- The face of a performing robot: a dark, glossy front that hides what is inside, while a stereo camera sees out through it.
- Datum: the front of the head's frame plate, midway between the lower screws; y forward, z up.
- Four M3 screws come from behind through the plate, at x = ±13, z = 0 and x = ±24, z = 64.
- It meets the rear head shell at y = 19 and continues its skin. There the shell is about 150 mm wide, reaches from z = −74 to 113, and has a 2.2 mm wall.
- Camera lenses at x = ±30, z = 27, with their faces at y = 57.
- No fastener may show from the front. The face may reach y = 85.
- 50 a year, without moulds.

Seeing out while not being seen into calls for a clear material that is tinted afterwards. A formed acrylic sheet would need a mould and would still lack screw posts. So I print it in clear resin, polish both faces and tint it.

The skin is a smooth curve with an even 2.2 mm wall, flush with the rear shell, and it stops 0.2 mm short of the seam. Its front reaches y = 75, which leaves about 8 mm before the lenses' outer edges. A curved, hand-polished wall still bends the view a little, so the camera has to be calibrated through it.

Four 11 mm posts run back from the skin to the frame plate, and the screws pull on these from behind. Cured resin doesn't melt, and a pressed insert could crack it. The holes are therefore 4.1 mm for 4 mm inserts, which are glued in.

CAD program (FreeCAD, mm):

```python
"""Visor.

Drawn in the robot's coordinates: z = 0 is the ground and y points to the rear.
The brief's datum lies at (0, -25, 1578), and its y runs the other way.
"""

import math
import FreeCAD as App
import Part
from FreeCAD import Vector

HEIGHT = 1700
HEAD_PLATE = -20
WALL = 2.2
HEAD = [(1500, -50, 50, -80, 48, 2.6, -6), (1520, -59, 59, -89, 58, 2.5, -6), (1560, -74, 74, -98, 82, 2.4, -4), (1595, -80, 80, -100, 94, 2.3, -2),
        (HEIGHT, -81, 81, -100, 96, 2.2, 0)]
HEAD_CROWN = (84, 1)
POST = 11
INSERT = 5
SPLIT = 0.2
VISOR_SEAM = -44
HEAD_POSTS = [Vector(s * x, HEAD_PLATE - 5, z) for s in (-1, 1) for x, z in ((24, 1642), (13, 1578))]
FRONT = Vector(0, -1, 0)
FAR = 2000


def spline(points, start, end):
    """A smooth cubic edge through points at parameters 0, 1, 2..., with the given end derivatives."""
    last = len(points) - 1
    factors, sums = [0], [start]
    for i in range(1, last):
        pivot = 4 - factors[-1]
        sums.append(((points[i + 1] - points[i - 1]) * 3 - sums[-1]) * (1 / pivot))
        factors.append(1 / pivot)
    slopes = [end]
    for factor, total in zip(reversed(factors), reversed(sums)):
        slopes.append(total - slopes[-1] * factor)
    slopes = slopes[::-1]
    poles = [points[0], points[0] + start * (1 / 3)]
    for i in range(1, last):
        bend = (points[i + 1] - points[i]) * 6 - slopes[i] * 4 - slopes[i + 1] * 2
        poles.append(points[i] - bend * (1 / 6))
    poles += [points[-1] - end * (1 / 3), points[-1]]
    curve = Part.BSplineCurve()
    curve.buildFromPolesMultsKnots(poles, [4] + [1] * (last - 1) + [4], [float(k) for k in range(last + 1)], False, 3)
    return curve.toShape()


def section(z, x0, x1, y0, y1, power, mid):
    """The outline across a row: x0 to x1 wide at mid, y0 to y1 deep. power: 2 an ellipse, 3 full, 6 nearly square."""
    x, half, edges = (x0 + x1) / 2, (x1 - x0) / 2, []
    for high in (y0 - mid, y1 - mid):
        turns = [k * math.pi / 200 for k in range(201)]
        rise = [abs(math.sin(t)) ** (2 / power) if 0 < k < 200 else 0 for k, t in enumerate(turns)]
        fine = [(x + half * math.copysign(abs(math.cos(t)) ** (2 / power), math.cos(t)), mid + high * r) for t, r in zip(turns, rise)]
        run = [0]
        for a, b in zip(fine, fine[1:]):
            run.append(run[-1] + math.dist(a, b))
        fine = [Vector(u, v, z) for u, v in fine]
        points = [fine[0]]
        for k in range(1, 12):
            s = run[-1] * k / 12
            i = max(j for j in range(200) if run[j] <= s)
            points.append(fine[i] + (fine[i + 1] - fine[i]) * ((s - run[i]) / (run[i + 1] - run[i])))
        points.append(fine[-1])
        way = math.copysign(run[-1] / 12, high)
        edges.append(spline(points, Vector(0, way, 0), Vector(0, -way, 0)))
    return Part.Wire(edges)


def rounded(row, depth, power):
    """Rows that close an end over depth: power 1 gives a dome, a small power a barrel."""
    z, x0, x1, y0, y1, n, mid = row
    x = (x0 + x1) / 2
    return [(z + depth * (1 - math.sqrt(1 - f * f)), x + (x0 - x) * f, x + (x1 - x) * f, mid + (y0 - mid) * f ** power, mid + (y1 - mid) * f ** power, n, mid)
            for f in (0.12, 0.2, 0.3, 0.4, 0.5, 0.6, 0.7, 0.8, 0.87, 0.93, 0.97, 0.99, 1)]


def even(rows, count=32):
    """Rows at even steps, on curves that pass through the given ones and never overshoot them."""
    steps = [math.hypot(b[0] - a[0], max(abs(v - u) for u, v in zip(a[1:5], b[1:5]))) for a, b in zip(rows, rows[1:])]
    rates = [[(v - u) / h for u, v in zip(a, b)] for a, b, h in zip(rows, rows[1:], steps)]
    slopes = [rates[0], *([2 * p * q / (p + q) if p * q > 0 else 0 for p, q in zip(a, b)] for a, b in zip(rates, rates[1:])), rates[-1]]
    out = []
    for i in range(count):
        s, k = i * sum(steps) / (count - 1), 0
        while k < len(steps) - 1 and s > steps[k]:
            s, k = s - steps[k], k + 1
        t, h = s / steps[k], steps[k]
        out.append([(1 + 2 * t) * (1 - t) ** 2 * a + t * (1 - t) ** 2 * h * p + t * t * (3 - 2 * t) * b + t * t * (t - 1) * h * q
                    for a, b, p, q in zip(rows[k], rows[k + 1], slopes[k], slopes[k + 1])])
    return out


def body(rows, end, wall=0.0):
    """A smooth solid through rows, square at the start. end: (depth, power) rounds the end. With wall: the room inside."""
    near = [(rows[max(k - 1, 0)], rows[min(k + 1, len(rows) - 1)]) for k in range(len(rows))]
    rows = [(r[0], *(r[i] + wall * math.hypot(1, (b[i] - a[i]) / (b[0] - a[0])) * (1 if i % 2 else -1) for i in range(1, 5)), *r[5:]) for r, (a, b) in zip(rows, near)]
    first, last = rows[0], rows[-1]
    first = (first[0] - wall / 4, *first[1:])
    last = (last[0] - wall, *last[1:])
    depth, power = end
    rows = [first] + rows[1:-1] + rounded(last, wall - depth, power)[::-1]
    return Part.makeLoft([section(*r) for r in even(rows)], True, False, False, 8)


def head_shell():
    shell = body(HEAD, HEAD_CROWN).cut(body(HEAD, HEAD_CROWN, WALL))
    corners = [(-120, 1490), (0, 1490), (0, 1507), (-70, 1503), (-120, 1503), (-120, 1490)]
    jaw = Part.Face(Part.makePolygon([Vector(-100, y, z) for y, z in corners])).extrude(Vector(200, 0, 0))
    return shell.cut(jaw), body(HEAD, HEAD_CROWN, WALL / 2)


def insert_hole(start, play=0):
    """For an insert M3 whose face lies at start: heat-set, or with play, bonded."""
    seat = Part.makeCylinder(2 + play / 2, INSERT, start, FRONT)
    return seat.fuse(Part.makeCylinder(1.7, INSERT + 3, start, FRONT))


def front_half(shell, skin, posts, seam, play=0):
    """The front half of a shell. Screws go in from behind, through the frame, into inserts in the front half."""
    cover = shell.common(Part.makeBox(2 * FAR, 300 + seam - SPLIT, 2 * FAR, Vector(-FAR, -300, 0)))
    cover = cover.fuse([Part.makeCylinder(POST / 2, 300, p, FRONT).common(skin) for p in posts]).removeSplitter()
    for p in posts:
        cover = cover.cut(insert_hole(p, play))
    return cover


result = front_half(*head_shell(), HEAD_POSTS, VISOR_SEAM, play=0.1)
Part.show(result)
```
